With its cover open, a busway switch must refuse to close, yet it must always open. A sliding bar does this; 2,000 a year, indoors.

Places are (y, z): back from the shut cover's outer face, up from its lower edge. The cover, 1.5 thick, holds the bar back at z 149. Released, the bar slides 8 mm forward, drawn with 15 N by a spring anchored at (28, 131), 32 mm between its ends. An 8 mm pin at (30, 149) and the crank's 12 mm shaft at (100, 211) guide it.

The crank has two opposite 12 mm studs at radius 26. The front one stands at (77.7, 197.6) at OFF and swings up to (86.6, 233.3) at ON. In the bar's plane, a latch ends at y 49, near z 183, and a hook begins at y 81, near z 166.

A 150 N pull on the handle, 194 mm from the shaft, must not force it.

The bar is one flat piece of 3 mm S355, laser cut and zinc plated. It runs back from the cover, turns up between latch and hook, and ends round the shaft. The upright is 20 wide; slid forward, it stays 1 mm behind the latch.

With the bar held back, curved clearances let both studs swing freely. Slid forward, it brings a notch round the front stud, with steel above. The crank then stops after about 3 degrees. At ON the same stud blocks the bar's way forward, so the notch cannot close and the switch can be opened.

A forced handle puts 150 x 194 / 22.3 = 1,300 N on the notch. The slots round the shaft and the pin are only 0.3 mm wider than these, which therefore share this push: the pin, 70 mm in front of the shaft, takes 150 x 194 / 70 = 420 N, and the shaft takes the rest. The notch's corner is estimated to reach yield locally; that is still to be tested.

The pin's slot ends the travel at 8 mm and leaves 1.2 mm to spare behind the shut position.

The part in FreeCAD (millimetres):

```python
"""Interlock bar. The shut cover holds it back. When the cover opens it slides forward, and its notch traps the front stud at OFF. At ON that stud keeps it back, so the switch can always be opened. Own x runs back from the shut cover's outer face, and own y up from its lower edge."""

import math
import FreeCAD as App
import Part
from FreeCAD import Vector

SHEET, PLATE = 1.5, 3  # thickness of the cover; of the bar
PLAY = 0.3
SLOPE = 31
PIVOT = (100, 211)
THROW = 90
SHAFT_D = 12
STUD_R = 26
STUD_D = 12
RIVET_SHOULDER = (8, 3.3)
PIVOT_HOLE = RIVET_SHOULDER[0] + PLAY
POST_D = 4
BAR_GUIDE, BAR_TRAVEL, BAR_POST = (30, 149), 8, (60, 131)


def polar(r, angle, about=(0, 0)):
    return about[0] + r * math.cos(math.radians(angle)), about[1] + r * math.sin(math.radians(angle))


STUDS = [polar(STUD_R, SLOPE + k, PIVOT) for k in (180, 0)]


def cutter(edges):
    """A prism on a closed outline at z = -1, through the whole plate."""
    return Part.Face(Part.Wire(edges)).extrude(Vector(0, 0, PLATE + 2))


def arc(*points):
    return Part.Arc(*[Vector(x, y, -1) for x, y in points]).toShape()


def line(*points):
    return Part.LineSegment(*[Vector(x, y, -1) for x, y in points]).toShape()


def stud_slot(play, first, last):
    """The way of a stud about the shaft, from one angle to the other."""
    r = STUD_D / 2 + play
    inner, outer, middle = STUD_R - r, STUD_R + r, (first + last) / 2
    a, b = polar(outer, first, PIVOT), polar(outer, last, PIVOT)
    c, d = polar(inner, last, PIVOT), polar(inner, first, PIVOT)
    return cutter([
        arc(a, polar(outer, middle, PIVOT), b),
        arc(b, polar(r, last + 90, polar(STUD_R, last, PIVOT)), c),
        arc(c, polar(inner, middle, PIVOT), d),
        arc(d, polar(r, first - 90, polar(STUD_R, first, PIVOT)), a),
    ])


def slot(centre, length, width):
    """A slot along x, with its length between the centres of its ends."""
    x, y = centre
    h, r = length / 2, width / 2
    return cutter([
        line((x - h, y - r), (x + h, y - r)),
        arc((x + h, y - r), (x + h + r, y), (x + h, y + r)),
        line((x + h, y + r), (x - h, y + r)),
        arc((x - h, y + r), (x - h - r, y), (x - h, y - r)),
    ])


(y, z), (guide, level), arm = PIVOT, BAR_GUIDE, BAR_POST[0] - 5
spare = 1.2  # round the studs, and behind the place where the cover holds it
notch = STUDS[0][1] - STUD_D / 2 - spare

points = [
    (SHEET, level - 9), (arm, level - 9), (arm, BAR_POST[1] - 7), (arm + 10, BAR_POST[1] - 7),
    (78, level), (78, 177), (96, 177), (y + 13, z - 14), (y + 13, z + 14), (y, z + 18),
    (y - 22, z + 18), (y - 22, notch), (58, notch), (58, level + 9), (SHEET, level + 9),
]
outline = Part.makePolygon([Vector(px, py, 0) for px, py in points + points[:1]])
bar = Part.Face(outline).extrude(Vector(0, 0, PLATE))

# the front stud's slot takes away the inner corner of the notch, so that one stays sharp
inner_corner = Vector(y - 22, notch, PLATE / 2)
corners = [
    e for e in bar.Edges
    if abs(e.CenterOfMass.z - PLATE / 2) < 0.01 and (e.CenterOfMass - inner_corner).Length > 0.1
]
bar = bar.makeFillet(2, corners)
bar = bar.fuse(Part.makeCylinder(14, PLATE, Vector(y + BAR_TRAVEL, z, 0))).removeSplitter()

cuts = [
    slot((y + BAR_TRAVEL / 2, z), BAR_TRAVEL + 2 * spare, SHAFT_D + PLAY),
    slot((guide + (BAR_TRAVEL - spare) / 2, level), BAR_TRAVEL + spare, PIVOT_HOLE),
    slot(STUDS[0], 2 * BAR_TRAVEL, STUD_D + 2 * spare),
    stud_slot(spare, SLOPE - THROW, SLOPE),
    stud_slot(spare, 180 + SLOPE - THROW, 180 + SLOPE - 6),  # the straight slot covers the last 6 degrees
    Part.makeCylinder(POST_D / 2, PLATE + 2, Vector(BAR_POST[0], BAR_POST[1], -1)),
]
for c in cuts:
    bar = bar.cut(c)

result = bar.removeSplitter()
Part.show(result)
```
